- Keeps a strapped battery of up to 180 g from sliding on the flat roof of a quadcopter, and off the screw heads there.
- Datum: the rotors' middle, tail toward +y.
- Screw heads, 5.7 mm across and 1.65 mm high, stand at (±13.5, 22) and (±10, 61.5).
- The roof is 24.6 mm wide at its front waist. It has middle windows at y = 3, 24 and 45, each 14 mm long and about 6 mm wide, and side windows round y = 13.5 and 34.5, from x = 5.8 to 9.5. Leave them open.
- Another mount ends at y = −18.
- Hard landings, dust; the pad must stay on when the pack is pulled off.
- Make 300 a year.

Grip and a little cushioning call for rubber, and the flat roof calls for sheet. I take 2 mm self-adhesive rubber, which stands 0.35 mm above the screw heads so that the pack rests on the pad first. A hard strap can use that margin up, so the pad also stays broad to spread the load.

It runs from y = −9.5 to 56, short of the tail screws, and is up to 22 mm wide. Beside the heads at y = 22 the edge keeps to 10.3 mm from the middle. At the side windows it draws in to about 5 mm, so no unsupported rubber hangs over an opening. The three middle windows repeat those in the roof.

The outline is cut straight from a file, with no die to pay for at 300 a year. The windows are cut first, while the sheet still holds the piece steady.

The part in FreeCAD (millimetres):

```python
"""Battery pad."""

import math
import FreeCAD as App
import Part
from FreeCAD import Vector

BAY_Y, BAY_PITCH, BAYS = 3, 21, 3  # windows along the battery seat
BAY_WINDOW = [(1.8, -7, 1.2), (3.1, -2, 3), (1.8, 7, 1.2)]
PAD_T = 2
PAD_FLANK = [(3.5, -9.5, 2), (11, 1, 4), (11, 8, 2), (4.8, 14, 0.8), (10.3, 20.5, 2), (10.3, 28, 3), (4.8, 35, 0.8), (10.8, 42, 2), (10.3, 52, 3), (5, 56, 3)]


def outline(corners):
    """A flat face through corners (x, y, radius)."""
    points, turns = [Vector(x, y, 0) for x, y, _ in corners], []
    for k, (here, (_, _, radius)) in enumerate(zip(points, corners)):
        back = (points[k - 1] - here).normalize()
        ahead = (points[(k + 1) % len(points)] - here).normalize()
        half = back.getAngle(ahead) / 2
        run, inset = radius / math.tan(half), radius / math.sin(half) - radius
        turns.append((here + back * run, here + (back + ahead).normalize() * inset, here + ahead * run))
    edges = []
    for turn, following in zip(turns, turns[1:] + turns[:1]):
        edges.append(Part.Arc(*turn).toShape())
        edges.append(Part.LineSegment(turn[-1], following[0]).toShape())
    return Part.Face(Part.Wire(edges))


def both_x(half):
    return half + [(-x, y, r) for x, y, r in reversed(half)]


BAY_YS = [BAY_Y + k * BAY_PITCH for k in range(BAYS)]

pad = outline(both_x(PAD_FLANK)).extrude(Vector(0, 0, PAD_T))
window = outline(both_x(BAY_WINDOW)).extrude(Vector(0, 0, PAD_T))
for y in BAY_YS:
    pad = pad.cut(window.translated(Vector(0, y, 0)))

result = pad
Part.show(result)
```
